An electric cylinder lifts a robot's boom with 13 kN, 16 kN at peaks, pushing or pulling. This part carries the force from the ball nut to the rod end. The nut has an M26 × 1.5 thread 14 mm deep, whose floor lies 140 mm from the base pin when closed. The rod end has an M22 × 1.5 thread 42 mm long that starts 36 mm short of the eye, and must be locked by a 4 mm cross pin 5 mm along it. Between pins the cylinder measures 721 mm closed and 996 extended. The screw, 19 mm across, enters up to 276 mm from the nut. Outside, a bronze gland and a wiper for 28 mm run on it in dust and rain. 120 a year.

The screw has to pass inside and the gland sets the outside, so this is a tube, 28 mm outside and 20 inside. Its length is 721 − 36 − 140 = 545 mm.

Buckling is the first check. Taking the whole 996 mm as this tube, π² × 210,000 × 22,300 / 996² gives 47 kN, nearly three times the peak. The weakest section that carries the full load is the relief behind the M26 thread, 24 mm over a 20 mm bore: 16,000 / 138 = 116 MPa, which C45 bears easily.

Drawn tube saves boring half a metre. It is turned at the ends: an outside thread for the nut, and an inside M22 thread for the rod end. The last 8 mm are reduced to 25.5 mm and take the 4 mm cross hole. Hard chrome gives the gland and wiper a surface that dust does not score and rain does not rust.

CAD program (build123d, mm):

```python
"""Boom rod."""

from build123d import *

STROKES = {"Boom": (721, 275), "Elbow": (602, 295), "Wrist": (456, 234)}  # closed length and stroke: the nut stops 2 past each end of the joint's range
ROD_D = 28
ROD_BORE = 20
CASE_START = 34
CASE_L = 60
BARREL_FLANGE_T = 10
CASE_END = CASE_START + CASE_L
BARREL_START = CASE_END + BARREL_FLANGE_T
NUT_L = 62
NUT_TAIL = 12
NUT_THREAD_L = 14
NUT_HOME = BARREL_START - NUT_TAIL
ROD_END_OUT = 36
ROD_END_THREAD = 42
ROD_NOSE, LOCK_PIN = (25.5, 10), (4, 24)  # the rod end is lined up with its fork, then drilled through the rod's nose and pinned
NUT_M, ROD_END_M, ROD_PITCH = 26, 22, 1.5  # the fine threads at the rod's two ends; the gland has the same pitch


def section(*points):
    """Half the section of a round piece, as (radius, z), to revolve about z."""
    return Face(Wire.make_polygon([(r, 0, z) for r, z in points]))


def drill(points, d, plane=Plane.XY, depth=None):
    """Holes down from a plane, or right through; a tapped through hole is drawn at its thread's diameter."""
    start = plane if depth else plane.offset(3000)
    add([Solid.make_cylinder(d / 2, depth or 6000, Plane(start.from_local_coords((*p, 0)), z_dir=-plane.z_dir)) for p in points], mode=Mode.SUBTRACT)


def rod_length(name):
    """From the floor of the nut's thread to the tip."""
    return STROKES[name][0] - ROD_END_OUT - (NUT_HOME + NUT_L - NUT_THREAD_L)


name = "Boom"

length, out, bore, stud, socket, nose = rod_length(name), ROD_D / 2, ROD_BORE / 2, NUT_M / 2, ROD_END_M / 2, ROD_NOSE[0] / 2
relief, threaded, drilled, core, neck = NUT_THREAD_L - 3, length - ROD_END_THREAD - 3, length - ROD_END_THREAD - 9, socket - ROD_PITCH / 2, length - ROD_NOSE[1]
with BuildPart() as tube:
    revolve(section((bore, 0), (stud - 1, 0), (stud, 1), (stud, relief), (stud - 1, relief), (stud - 1, NUT_THREAD_L), (out, NUT_THREAD_L), (out, neck), (nose, neck + 2),
                    (nose, length), (socket, length), (socket, threaded), (core, threaded), (core, drilled), (bore, drilled)), Axis.Z)
    drill([(0, length - ROD_NOSE[1] / 2)], LOCK_PIN[0], Plane.YZ)

result = tube.part
```
